The hard seat pad under each thigh of a wearable chair needs something softer on top. Distances are in mm, measured backward from the middle of the pad's front edge.

- The pad is a straight trough of 78 radius, about 181 long and up to 118 wide, with a rounded outline.
- A raised strip, about 21 wide, runs along the middle from the front edge to 46. A strap loop, 20 wide, is riveted on it. Neither may be covered.
- Two grooves, about 6 wide and 2.2 deep, run lengthwise 10 either side of the middle, from about 5 to 153: first along the strip's edges, then in the bare trough. The cushion may bridge them.
- At the back, a strap passes through a notch 40 wide that begins at 171.
- Load: 736 N per pad, seated for long spells in work trousers.
- Sweat and rain; it must stay put when the wearer slides off.
- It adds to the seat's height, so keep it under 6 thick.
- 60,000 a year, at very low cost.

A flat sheet bends into a trough of single curvature without folds, so no moulded shape is needed. The cushion is die cut from 4 mm self-adhesive foam and laid in.

It runs from 17 to 167 mm behind the front edge and is 104 mm wide in the flat, which keeps its edges inside the pad's outline and clear of the rear strap. Corners of 30 mm at the back and 36 mm in front follow the rounded pad and leave no sharp point to peel.

A notch 24 mm wide, ending at 46 mm, goes round the raised strip and the strap loop. Its corners have 3 mm radii, so that the foam does not tear there.

About 14,000 mm² remains. With 736 N on it, the mean pressure is some 53 kPa. The cushion bridges the two grooves, which leaves about 12,600 mm² glued.

The part in CadQuery (millimetres):

```python
"""Cushion. x points forward, and the middle of the pad's front edge is at x = -101; the trough's lowest line is at z = 66."""

import math
import cadquery as cq

ARM_RAMP = (-149, -140)  # between these the raised strip slopes up out of the trough
PAD_R = 78
PAD_TOP = 66
CUSHION_T, CUSHION_X, CUSHION_W, CUSHION_CORNERS = 4, (-268, -118), 104, (30, 36)  # in the flat
CUSHION_NOTCH, CUSHION_NOTCH_R = 24, 3  # round the raised strip and the strap loop: width, corner radius


def rounded(corners):
    """A polygon; each corner's third number is its radius."""
    points = [cq.Vector(x, y, 0) for x, y, r in corners]
    outline = cq.Face.makeFromWires(cq.Wire.makePolygon(points, close=True))
    for point, (x, y, r) in zip(points, corners):
        corner = min(outline.Vertices(), key=lambda v: (v.Center() - point).Length)
        outline = outline.fillet2D(r, [corner])
    return outline


def cushion_corners():
    """The cushion in the flat: across the pad, along it, and each corner's radius."""
    half, (back, front), (back_r, front_r) = CUSHION_W / 2, CUSHION_X, CUSHION_CORNERS
    right = [(half, back, back_r), (half, front, front_r), (CUSHION_NOTCH / 2, front, CUSHION_NOTCH_R), (CUSHION_NOTCH / 2, ARM_RAMP[0] + 2, CUSHION_NOTCH_R)]
    return right + [(-y, x, r) for y, x, r in right[::-1]]


def make_cushion():
    """The flat outline, laid into the trough."""
    middle = PAD_R - CUSHION_T / 2
    flat = rounded(cushion_corners()).outerWire()
    outline = cq.Wire.assembleEdges([
        cq.Edge.makeSpline([cq.Vector(p.y, PAD_R * math.sin(p.x / middle), 0) for p in edge.positions([k / 8 for k in range(9)])])
        for edge in flat.Edges()
    ])
    trough = cq.Workplane("YZ", origin=(-300, 0, 0)).center(0, PAD_TOP + PAD_R).circle(PAD_R).extrude(210)
    seat = cq.Workplane("XY").add(outline).toPending().extrude(PAD_TOP + PAD_R / 2).cut(trough)
    return cq.Workplane(obj=seat.faces("%CYLINDER").val().thicken(CUSHION_T))


result = make_cushion()
```
